The wrist of a robot that lifts 210 kg bends about one axis and turns its tool about another. This part swings about the bend axis and carries the tool's reducer. From the wrist centre, x points to the tool and y along the bend axis.

- Bend reducer: 192 mm pilot, 222 mm flange seated at y = 112, 24 M6 on 207 mm.
- Opposite pivot: bearing 60 × 78 × 10 with a 72 × 7 oil seal behind it, within y = −118 to −100. The reducer alone must locate the part sideways.
- Tool reducer: 164 mm pilot, seat at x = 150, 16 M6 on 188 mm.
- Three 52 mm gears at x = 0, 48 and 96, in oil between y = −118 and −140, under a screwed cover. The middle one needs a 10 mm pin; the last one's shaft runs in two 42 × 12 bearings.
- Wrist body, round which the part swings 125° each way: a 204 mm disc at y = 26 to 45, a knuckle of up to 116 mm from there to y = −97, and a 94 mm neck that runs back along −x.
- Gauge cartridge in the bend reducer's nose: 12 mm across, at y = 53 on the −z side, reaching 106 mm from the bend axis.
- Peak torques: 3.7 kN m about the bend axis, 2.1 about the tool's.
- 60 a year.

Held at one side only, the tool's weight would tip the bend reducer, so the part spans both: a drum round the reducer, a cheek at the pivot, and a collar for the tool reducer between them. I cast all three as one piece in ductile iron. At 60 a year a sand pattern is affordable, and no joint between them has to carry 3.7 kN m.

The drum is 236 mm across, which leaves 22 mm of iron round the 192 mm pilot. The cheek is 40 mm thick. A 22 mm pocket holds the gears, and the 18 mm floor left over takes the pivot's seat, 11 mm deep, and its 7 mm seal. The seat is 1 mm deeper than the bearing, so the outer ring can float.

The pivot, the pin's hole and the last shaft's bearings are all machined from the gear side, which keeps the gear centres true. Two arcs of dimples mark the drum's rim.

CAD program (FreeCAD, mm):

```python
"""Fork."""

import math
import FreeCAD as App
import Part
from FreeCAD import Vector

X, Y, Z = Vector(1, 0, 0), Vector(0, 1, 0), Vector(0, 0, 1)


def facing(origin, normal):
    """The plane through origin that looks along normal."""
    x_dir = Y if abs(normal.x) > 1e-6 else X
    return App.Placement(origin, App.Rotation(x_dir, normal.cross(x_dir), normal, "ZXY"))


def offset(plane, x, y, z):
    return plane * App.Placement(Vector(x, y, z), App.Rotation())


def polar(radius, angle, centre=(0, 0)):
    return centre[0] + radius * math.cos(math.radians(angle)), centre[1] + radius * math.sin(math.radians(angle))


def circle_of(diameter, count):
    """A bolt circle; it straddles the axes."""
    return [polar(diameter / 2, 180 / count + 360 * k / count) for k in range(count)]


def corners(width, height, centre=(0, 0)):
    return [(centre[0] + i * width / 2, centre[1] + j * height / 2) for i, j in ((1, 1), (-1, 1), (-1, -1), (1, -1))]


FLANGE_OUT = 215
SEAT_PLAY = 0.015  # H6: a bearing is tight on one ring only, and the other is pushed in by hand
LEAD_IN = 0.8
PITCH = {6: 1}
REDUCER = {
    "A5": {"flange": (222, 70, 83), "pilot": 192, "case_bolts": (6, circle_of(207, 24))},
    "A6": {"flange": (204, 23, 45), "pilot": 164, "length": 61, "case_bolts": (6, circle_of(188, 16))},
}
PIVOT_SEAL = (60, 72, 7)
DISC_R = 102
DISC = (28, 45)
DRUM_R, DRUM = 118, (48, 138)
DIMPLE, DIMPLE_Y, DIMPLE_ANGLES = (7, 2.5), 118, range(18, 75, 8)  # two arcs of them on the drum's rim
CHEEK_Y = (-140, -100)
GEAR_FLOOR = -118
PIVOT_FLOAT = 1  # The bend reducer alone locates the fork: the 61812's outer ring slides, so far from the floor of its seat
OVAL = ((0, 68), (96, 52))  # (x, r) of the cheek's two ends
COVER_BOLTS = [(x, side * z) for side in (-1, 1) for x, z in ((-50, 29), (4, 58), (68, 46), (128, 26))]
MODULE = 2
SIDE_TEETH = 24
IDLER_OUT = MODULE * SIDE_TEETH
TRANSFER_OUT = 2 * IDLER_OUT
SMALL_BEVEL_BACK = 38  # from the cones' apex
BEARING = {"6004": (20, 42, 12), "61812": (60, 78, 10)}  # bore, outside, width


def outline(points):
    """A polygon; a third number rounds that corner."""
    places = [Vector(p[0], p[1], 0) for p in points]
    bends = []
    for k, point in enumerate(points):
        at = places[k]
        if len(point) == 3:
            radius = point[2]
            back = (places[k - 1] - at).normalize()
            ahead = (places[(k + 1) % len(places)] - at).normalize()
            half = back.getAngle(ahead) / 2
            reach = radius / math.tan(half)
            middle = at + (back + ahead).normalize() * (radius / math.sin(half) - radius)
            bends.append((at + back * reach, middle, at + ahead * reach))
        else:
            bends.append((at, None, at))
    edges = []
    for k, (start, middle, end) in enumerate(bends):
        edges.append(Part.LineSegment(bends[k - 1][2], start).toShape())
        if middle is not None:
            edges.append(Part.Arc(start, middle, end).toShape())
    return Part.Face(Part.Wire(edges))


def rectangle(width, height, radius, centre=(0, 0)):
    return outline([(x, y, radius) for x, y in corners(width, height, centre)])


def oval(first, second):
    """Two circles (x, r) on the x axis, and their common tangents."""
    (x0, r0), (x1, r1) = first, second
    lean = math.degrees(math.acos((r0 - r1) / (x1 - x0)))
    rear = [Vector(*polar(r0, angle, (x0, 0)), 0) for angle in (lean, 180, -lean)]
    front = [Vector(*polar(r1, angle, (x1, 0)), 0) for angle in (-lean, 0, lean)]
    return Part.Face(Part.Wire([
        Part.Arc(*rear).toShape(),
        Part.LineSegment(rear[2], front[0]).toShape(),
        Part.Arc(*front).toShape(),
        Part.LineSegment(front[2], rear[0]).toShape()]))


def cushion(u0, u1, v0, v1, radius, crown=0.02):
    """A casting's section: four crowned sides with round corners."""
    centre = Vector((u0 + u1) / 2, (v0 + v1) / 2, 0)
    a, b, du, dv = (u1 - u0) / 2, (v1 - v0) / 2, crown * (v1 - v0), crown * (u1 - u0)
    # radii and centres of the crowned sides, at +u and at +v
    side_r = ((b - dv) ** 2 + du ** 2) / (2 * du)
    top_r = ((a - du) ** 2 + dv ** 2) / (2 * dv)
    side, top = Vector(a - side_r, 0, 0), Vector(0, b - top_r, 0)
    # the corner's arc touches both from inside
    between = top - side
    gap = between.Length
    along = ((side_r - radius) ** 2 - (top_r - radius) ** 2 + gap ** 2) / (2 * gap)
    across = math.sqrt((side_r - radius) ** 2 - along ** 2)
    corner = side + between * (along / gap) + Vector(-between.y, between.x, 0) * (across / gap)
    s = side + (corner - side) * (side_r / (side_r - radius))
    t = top + (corner - top) * (top_r / (top_r - radius))
    m = corner + (s + t - corner * 2).normalize() * radius
    half = [Vector(s.x, -s.y, 0), Vector(a, 0, 0), s, m, t, Vector(0, b, 0), Vector(-t.x, t.y, 0), Vector(-m.x, m.y, 0)]
    points = [centre + p for p in half] + [centre - p for p in half]
    return Part.Wire([Part.Arc(points[k], points[k + 1], points[(k + 2) % 16]).toShape() for k in range(0, 16, 2)])


def loft(sections):
    """A smooth solid through (plane, wire) sections."""
    return Part.makeLoft([wire.transformed(plane.toMatrix()) for plane, wire in sections], True, False, False, 8)


def pad(face, plane, start, end):
    """Extrudes a sketch between two heights over a plane."""
    placed = face.transformed(offset(plane, 0, 0, start).toMatrix())
    return placed.extrude(plane.Rotation.multVec(Z) * (end - start))


def spin(points, plane):
    """Revolves (r, z) points about a plane's normal."""
    upright = plane * App.Placement(Vector(), App.Rotation(X, 90))
    solid = outline(points).transformed(upright.toMatrix()).revolve(plane.Base, plane.Rotation.multVec(Z), 360)
    if solid.Volume < 0:
        solid.reverse()
    return solid


def side_view(y=0):
    """The plane in which sketches have the arm's x and z; heights over it run toward -y."""
    return facing(Vector(0, y, 0), Vector(0, -1, 0))


def holes(plane, points, d, depth, kind="tap"):
    """Tapped or reamed holes, with the point of the drill that goes first."""
    if kind == "tap":
        core, deep = d - PITCH[d], depth + 3 * PITCH[d]
        steps = [(core / 2, -depth), (core / 2, -deep)]
    else:
        core, deep = d - 0.2, depth
        steps = [(core / 2, -deep)]
    point = core / 2 / math.tan(math.radians(59))
    section = [(0, 0), (d / 2, 0), (d / 2, -depth), *steps, (0, -deep - point)]
    return [spin(section, offset(plane, x, y, 0)) for x, y in points]


def bore(plane, bores):
    """A seat's bores, with a lead-in at the mouth."""
    profile, top = [(0, 0), (bores[0][0] / 2 + LEAD_IN, 0)], LEAD_IN
    for d, depth in bores:
        profile += [(d / 2, -top), (d / 2, -depth)]
        top = depth
    return spin([*profile, (0, -top)], plane)


def push_seat(bearing):
    return BEARING[bearing][1] + SEAT_PLAY


def case_bore(axis):
    unit = REDUCER[axis]
    return unit["pilot"], unit["length"] - unit["flange"][2] + 2


BEND_AXIS = facing(Vector(0, 0, 0), Y)
CROSS_BEARING = SMALL_BEVEL_BACK + 3
COVER_FACE = side_view(CHEEK_Y[0])
GEAR_FACE = side_view(GEAR_FLOOR)
GEAR_POCKET = ((0, 48), (TRANSFER_OUT, 31))
CHEEK_OUT = Vector(math.cos(math.radians(66)), 0, math.sin(math.radians(66)))
CHEEK_THREAD = facing(Vector(OVAL[1][0], CHEEK_Y[1] - 13, 0) + CHEEK_OUT * OVAL[1][1], CHEEK_OUT)  # for a hose holder
A6_SEAT = facing(Vector(FLANGE_OUT - 20 - REDUCER["A6"]["flange"][2], 0, 0), X)
A5_SEAT = facing(Vector(0, 42 + REDUCER["A5"]["flange"][1], 0), Y)
FORK_SEATS = [
    bore(offset(BEND_AXIS, 0, 0, DRUM[1]), [(REDUCER["A5"]["flange"][0] + 1, DRUM[1] - A5_SEAT.Base.y), (REDUCER["A5"]["pilot"], 48)]),
    bore(A6_SEAT, [case_bore("A6"), (42, A6_SEAT.Base.x - TRANSFER_OUT - 9)]),
    bore(GEAR_FACE, [(push_seat("61812"), BEARING["61812"][2] + PIVOT_FLOAT), (PIVOT_SEAL[1], CHEEK_Y[1] - GEAR_FLOOR)]),
    bore(offset(GEAR_FACE, TRANSFER_OUT, 0, 0), [(push_seat("6004"), -GEAR_FLOOR - CROSS_BEARING), (39.5, -GEAR_FLOOR - 10)])]
FORK_HOLES = [
    *holes(A5_SEAT, REDUCER["A5"]["case_bolts"][1], 6, 17),
    *holes(A6_SEAT, REDUCER["A6"]["case_bolts"][1], REDUCER["A6"]["case_bolts"][0], 15),
    *holes(COVER_FACE, COVER_BOLTS, 6, 14),
    *holes(CHEEK_THREAD, [(0, 0)], 6, 10),
    *holes(GEAR_FACE, [(IDLER_OUT, 0)], 10, 12, "ream")]


def fork_skin():
    collar = REDUCER["A6"]["flange"][0] / 2 + 2
    skin = spin([(0, DRUM[0]), (DRUM_R, DRUM[0], 4), (DRUM_R, DRUM[1] - 10, 20), (DRUM_R - 3, DRUM[1]), (0, DRUM[1])], BEND_AXIS)
    skin = skin.fuse(spin([(0, 0), (collar, 0), (collar, -17, 8), (collar - 38, -43, 20), (0, -43)], A6_SEAT))
    rows = [(14, 51, 128, -115, 115, 14), (68, 51, 112, -106, 106, 18), (110, 50, 100, -88, 88, 20), (140, 40, 88, -58, 58, 18)]
    skin = skin.fuse(loft([(facing(X * row[0], X), cushion(*row[1:])) for row in rows]))  # from drum to collar
    skin = skin.fuse(pad(oval(*OVAL), COVER_FACE, 0, CHEEK_Y[0] - CHEEK_Y[1]))
    rows = [(-108, 62, 50), (-70, 65, 56), (-35, 68, 40), (-4, 70, 28)]
    skin = skin.fuse(loft([(side_view(y), cushion(x, 146, -z, z, 22)) for y, x, z in rows]))  # round the transfer shaft
    skin = skin.fuse(spin([(0, -40), (30, -40), (26, -51, 4), (0, -51)], A6_SEAT))
    skin = skin.cut(Part.makeCylinder(DISC_R + 3, DRUM[0] - DISC[0] + 3, Vector(0, DISC[0] - 3, 0), Y))
    skin = skin.cut(pad(rectangle(20, 30, 8, (0, DRUM[0])), App.Placement(), -DRUM_R - 1, -80))  # for the bend reducer's gauge cartridge
    dimples = []
    for side in (1, -1):
        for angle in DIMPLE_ANGLES:
            x, z = polar(1, side * angle)
            out = Vector(x, 0, z)
            base = out * (DRUM_R - DIMPLE[1]) + Y * DIMPLE_Y
            dimples.append(Part.makeCone(DIMPLE[0] / 2 - 1, DIMPLE[0] / 2 + 1, 2 * DIMPLE[1], base, out))
    return skin.cut(dimples)


def fork_room():
    return Part.makeCylinder(REDUCER["A5"]["pilot"] / 2 + 2, DRUM[1] - 47 - (DRUM[0] - 1), Vector(0, DRUM[0] - 1, 0), Y)


fork = fork_skin()
fork = fork.cut(fork_room())
fork = fork.cut(pad(oval(*GEAR_POCKET), COVER_FACE, 0, CHEEK_Y[0] - GEAR_FLOOR))
fork = fork.cut(FORK_SEATS)
fork = fork.cut(FORK_HOLES)

result = fork.removeSplitter()
Part.show(result)
```
